- Joins an anticlockwise propeller to its steel shaft in a toy quadcopter. Two per craft, 200,000 a year.
- Datum: top face of the upper bearing bush, z = 0.
- Shaft: 1.96 mm up to z = 1.7, then a knurled 1.8 mm end with its tip at z = 6.2.
- The rotor needs 0.3 mm of float above the bush. At rest its weight sits there.
- Propeller: its seat lies at z = 16.8. The pocket below is 7 mm deep and 4.34 mm round, with three flats 1.72 mm from the axis at the seat.
- A 1.4 mm screw comes from above and reaches 3.8 mm below the seat.
- Clockwise propellers have two flats in the same round and must not fit.
- Peak torque 8 mN m, lift 0.58 N, up to 5,700 rpm.

The collar rubs on the bearing's end at rest and is stretched over a knurl, so I mould it in acetal, which slides well and stays springy.

It is 16.5 mm long, from 0.3 mm above the bush to the propeller's seat. The lower 9.3 mm are a round body 5.6 to 5.8 mm across. The bore is 5.9 mm deep and stops on the shaft's tip, which sets the float. It grips the 1.8 mm end at 1.78 mm, while a wider mouth guides the shaft in.

The upper 7.2 mm form the key: 4.2 mm round, with three flats 1.65 mm from the axis at the top. Below its chamfered tip it measures at least 3.75 mm across in every direction, so a two-flat pocket, about 3.6 mm between its flats at the mouth, refuses it. The screw's pilot narrows from 1.2 to 1.0 mm, and 1.5 mm of solid acetal parts it from the shaft's bore.

The model, in CadQuery:

```python
"""Shaft collar CCW. Its lower end is at z = 0, which is 0.3 mm above the bush's top face.

MOUNT_Z, GEAR_Z, COLLAR_Z and PROP_TOP count from the seam between the craft's shells, 14.4 mm below that face.
"""

from math import cos, pi, radians, tan
import cadquery as cq

GEAR_HUB_L = 2.5
BUSH_BORE = 2
SHAFT_D = BUSH_BORE - 0.04
SHAFT_L = 30
SPIGOT_D, SPIGOT_L = 1.8, 4.5  # the shaft's top is stepped, so that its knurl passes the bushes
HUB_FIT, LEAD_IN = 0.02, 0.3  # the acetal hubs are stretched by 1 %; the knurls' crests carry the torque
FLOAT = 0.3  # end float at each bush, with the gear home on the shaft's head and the collar on its tip
MOUNT_Z = -6.6
MOUNT_H = 21
GEAR_Z = MOUNT_Z - FLOAT - GEAR_HUB_L
COLLAR_Z = MOUNT_Z + MOUNT_H + FLOAT
PROP_TOP = 35
HUB_WELL, HUB_FLOOR = 2.6, 1.2
COLLAR_D, KEY_D, KEY_FLAT_R, KEY_L = 5.8, 4.2, 1.65, 7.2
CCW_FLATS = 3
COLLAR_L = PROP_TOP - HUB_WELL - HUB_FLOOR - COLLAR_Z
PILOT_D = 1.1
DRAFT = 0.6


def turned(*points):
    """A solid of revolution about z from its (r, z) outline."""
    return cq.Workplane("XZ").polyline(points).close().revolve(360, (0, 0), (0, 1))


def stud(d, root, tip):
    """A round boss or core pin along z, d across at its tip."""
    grow = abs(tip - root) * tan(radians(DRAFT))
    return turned((0, root), (d / 2 + grow, root), (d / 2, tip), (0, tip))


def bore(d, depth):
    """A bore up from z = 0, with a lead-in."""
    return turned((0, 0), (d / 2 + LEAD_IN / 2, 0), (d / 2, LEAD_IN), (d / 2, depth), (0, depth))


def key(flats):
    """The spigot with flats that drives the propeller, down from the collar's top."""
    root_flat_r = KEY_FLAT_R + KEY_L * tan(radians(DRAFT))
    prism = (
        cq.Workplane("XY", origin=(0, 0, COLLAR_L - KEY_L))
        .polygon(flats, 2 * root_flat_r / cos(pi / flats))
        .extrude(KEY_L, taper=DRAFT)
        .rotate((0, 0, 0), (0, 0, 1), 90 + 180 / flats)
    )
    return stud(KEY_D, COLLAR_L - KEY_L, COLLAR_L).intersect(prism)


COLLAR_BORE_L = GEAR_Z + SHAFT_L - COLLAR_Z


def shaft_collar(flats):
    """It is pressed on until the floor of its bore meets the shaft's tip."""
    return (
        stud(COLLAR_D - 0.2, 0, COLLAR_L - KEY_L)
        .union(key(flats))
        .faces(">Z")
        .edges()
        .chamfer(LEAD_IN)
        .cut(cq.Workplane("XY").circle((SPIGOT_D - HUB_FIT) / 2).extrude(COLLAR_BORE_L))
        .cut(bore(SHAFT_D, COLLAR_BORE_L - SPIGOT_L + 0.3))
        .cut(stud(PILOT_D - 0.1, COLLAR_L, COLLAR_BORE_L + 1.5))
    )


result = shaft_collar(CCW_FLATS)
```
